A catapult throws our drone by two studs under its belly. Each stud needs an anchor inside the frame, and that's your part.

Take z = 0 at the anchor's lower end, with the stud on its vertical axis. The stud has a 9.97 mm shank with a shoulder at z = 8 and an M6 thread, 12 mm long, above it. The carriage pulls it forward with up to 500 N, 15 mm below z = 0. Studs get bent and must be replaceable from outside.

The anchor bears on the rear face of a plywood frame, 10 mm ahead of the stud's axis. It's held by two M4 x 20 screws from the front, 15 mm apart at z = 15, which reach 13.2 mm past that face. A floor limits the height to 23 mm. From behind, an M4 eye bolt with a 6 mm shank goes in opposite one of the screws, and a parachute line pulls on it with 275 N.

We make 400 a year.

A thread is a poor place for bending, so the stud's shank sits in a 10 mm bore, 8 mm deep, and the M6 thread above only holds it in. About the middle of the bore, 500 N has a lever of 19 mm, or 9.5 N m. Spread over the bore as a couple some 5.3 mm apart, that's 1.8 kN on about 40 mm², or 45 MPa on average and about twice that at the ends. Aluminium 6061-T6 carries it easily; a printed block would creep.

The block is 25 wide, 20 long and 23 high. The height fills the room up to the floor. A pull on the stud presses the block's foot against the frame and loads the two screws with about 250 N each.

The M4 holes run right through. Screw and eye bolt share one from opposite ends: 13.2 + 6 = 19.2 of 20 mm, so they don't meet. 2.5 mm of metal remains between these holes and the M6.

Flat bar sawn to length gives the form; only the seat, a lead-in chamfer and the holes are machined.

CAD program (CadQuery, mm):

```python
"""Stud block. Its bore takes the stud's bending, so that the thread only holds the stud in."""

import cadquery as cq

PLY = 3
STUD_SEAT = -24
STUD_M = 6
BLOCK_W = 25
BLOCK_L = 20
BLOCK_FOOT = -32
BLOCK_BORE = 10
BLOCK_PITCH = 15
BLOCK_SCREW_Z = -17
FLOOR_Z = -7.5
FLOOR_UNDER = FLOOR_Z - PLY / 2

height = FLOOR_UNDER - BLOCK_FOOT
bore = (
    cq.Workplane("XY")
    .circle(STUD_M / 2)
    .extrude(height)
    .union(cq.Workplane("XY").circle(BLOCK_BORE / 2).extrude(STUD_SEAT - BLOCK_FOOT))
    .faces("<Z")
    .edges()
    .ancestors("Face")
    .end(3)
)
mouth = (
    cq.Workplane("XZ")
    .polyline([(0, 0), (BLOCK_BORE / 2 + 0.4, 0), (BLOCK_BORE / 2, 0.4), (0, 0.4)])
    .close()
    .revolve(360, (0, 0), (0, 1))
)
screws = (
    cq.Workplane("XZ", origin=(0, 0, BLOCK_SCREW_Z - BLOCK_FOOT))
    .pushPoints([(-BLOCK_PITCH / 2, 0), (BLOCK_PITCH / 2, 0)])
    .circle(2)
    .extrude(BLOCK_L, both=True)
)
block = (
    cq.Workplane("XY")
    .box(BLOCK_W, BLOCK_L, height, centered=(True, True, False))
    .cut(bore)
    .cut(mouth)
    .cut(screws)
)

result = block
```
